Four 1.5 mm leads leave a motor through a notch in the top of its rear cover, and the notch must be closed to IP43; a separate clamp takes any pull on the cable. Measured back from the stator's end face and up from the cover's top, the notch is 14.2 mm wide at the face, which forms its front wall, narrows by 3° a side over its 15.9 mm length, has 1 mm corners and goes through a wall at least 3.7 mm thick. The clamp fills it from 0.4 to 6.6 mm back and down to -1.6 mm, the leads rise at 13.7 mm back, 2.2 mm apart, and then bend forward, and an outlet above presses down with a recess 0.8 mm deep, 16.8 mm wide, from 7 to 16.5 mm back. We need 30,000 a year.

The clamp occupies the front of the notch, so the seal has to pass beneath it. A plate 1.6 mm thick lies 1.8 mm below the cover's top and closes the whole notch. Its edge is 0.25 mm oversize all round and presses against the notch and the stator's face.

Behind the clamp a bung rises from the plate, 0.75 mm clear of the walls so that it goes in easily. It ends in a lip 1 mm thick, which the outlet's 0.8 mm recess squeezes by 0.2 mm and so holds the part down.

Each lead passes a 1.2 mm hole, tight on its 1.5 mm. A well round the holes, 0.7 mm deep below the cover's top, gives the leads room to start their bend.

Nitrile rubber is pressed in a shut mould and is soft enough for the plate's edge to strip out.

The model, in build123d:

```python
"""Grommet. A beaded plate that shuts the bracket's notch, and behind the cord clamp a bung round the leads with a lip that the outlet holds down."""

import math
from build123d import *

FLANGE_LENGTH = 12.5
FLANGE_CORE_DRAFT = 3
CAST_FILLET = 1
LEAD_IN, EDGE = 0.5, 0.3
SHEET = 0.5
STATOR_SHEETS = 128
STACK = STATOR_SHEETS * SHEET
STACK_END = FLANGE_LENGTH + STACK
REAR_RIM_HEIGHT = 8
BOARD_THICKNESS = 1.2
BOARD_Z = STACK_END + REAR_RIM_HEIGHT
BOARD_BACK = BOARD_Z + BOARD_THICKNESS
LEAD_PADS = {name: (3 * k - 4.5, 34) for k, name in enumerate(("B+", "A+", "A-", "B-"))}
LEAD_NOTCH_WIDTH, LEAD_NOTCH_LENGTH = 14.2, 15.9
FOOT_CORNER_R = 1
LIP_WIDTH = 16.4
LIP_FRONT = 7.2
LIP_REAR = 16.3
LIP = 1
BUNG_DEPTH, BUNG_INSET = 3.4, 0.75
BEAD_WIDTH, BEAD_SQUEEZE = 1.6, 0.25  # it seals against the notch and the stator's end
WELL_WIDTH, WELL_FRONT, WELL_DEPTH = 8.8, 10, 0.7  # room for the leads' bends
LEAD_D, LEAD_BEND_R = 1.5, 4.5
LEAD_GRIP_D, LEAD_GRIP_PITCH, LEAD_GRIP_Y = 1.2, 2.2, BOARD_BACK - STACK_END + LEAD_BEND_R  # tight holes seal the leads
LEAD_GRIPS = {name: ((1.5 - k) * LEAD_GRIP_PITCH, LEAD_GRIP_Y) for k, name in enumerate(LEAD_PADS)}


def slope(degrees):
    return math.tan(math.radians(degrees))


def level(z):
    return Plane.XY.offset(z)


def lead_notch(start):
    """Corners of the bracket's lead notch, across and back from its front edge."""
    right = [(LEAD_NOTCH_WIDTH / 2 - y * slope(FLANGE_CORE_DRAFT), y) for y in (start, LEAD_NOTCH_LENGTH)]
    return [*right, *[(-x, y) for x, y in reversed(right)]]


def plan(z, width, front, rear, corner_r):
    """A rounded rectangle on the outlet's middle line."""
    with BuildSketch(level(z)) as outline:
        with Locations((0, (front + rear) / 2)):
            RectangleRounded(width, rear - front, corner_r)
    return outline.sketch


with BuildPart() as grommet:
    with BuildSketch(level(-BUNG_DEPTH)) as bead:
        Polygon(*lead_notch(0), align=None)
        offset(amount=BEAD_SQUEEZE, kind=Kind.INTERSECTION)
        fillet(bead.vertices().group_by(Axis.Y)[0], 2 * BEAD_SQUEEZE + EDGE)
        fillet(bead.vertices().group_by(Axis.Y)[-1], CAST_FILLET + BEAD_SQUEEZE)
    extrude(amount=BEAD_WIDTH)
    chamfer(grommet.edges().filter_by(Plane.XY), LEAD_IN)
    with BuildSketch() as bung:
        Polygon(*lead_notch(0), align=None)
        offset(amount=-BUNG_INSET)
        Rectangle(LEAD_NOTCH_WIDTH, 2 * LIP_FRONT, mode=Mode.SUBTRACT)
        fillet(bung.vertices(), CAST_FILLET)
    extrude(amount=-BUNG_DEPTH)
    extrude(plan(0, LIP_WIDTH, LIP_FRONT, LIP_REAR, FOOT_CORNER_R), amount=LIP)
    extrude(plan(-WELL_DEPTH, WELL_WIDTH, WELL_FRONT, LEAD_GRIP_Y + LEAD_D / 2, LEAD_D / 2), amount=WELL_DEPTH + LIP, mode=Mode.SUBTRACT)
    with Locations(*LEAD_GRIPS.values()):
        Hole(LEAD_GRIP_D / 2)

result = grommet.part
```
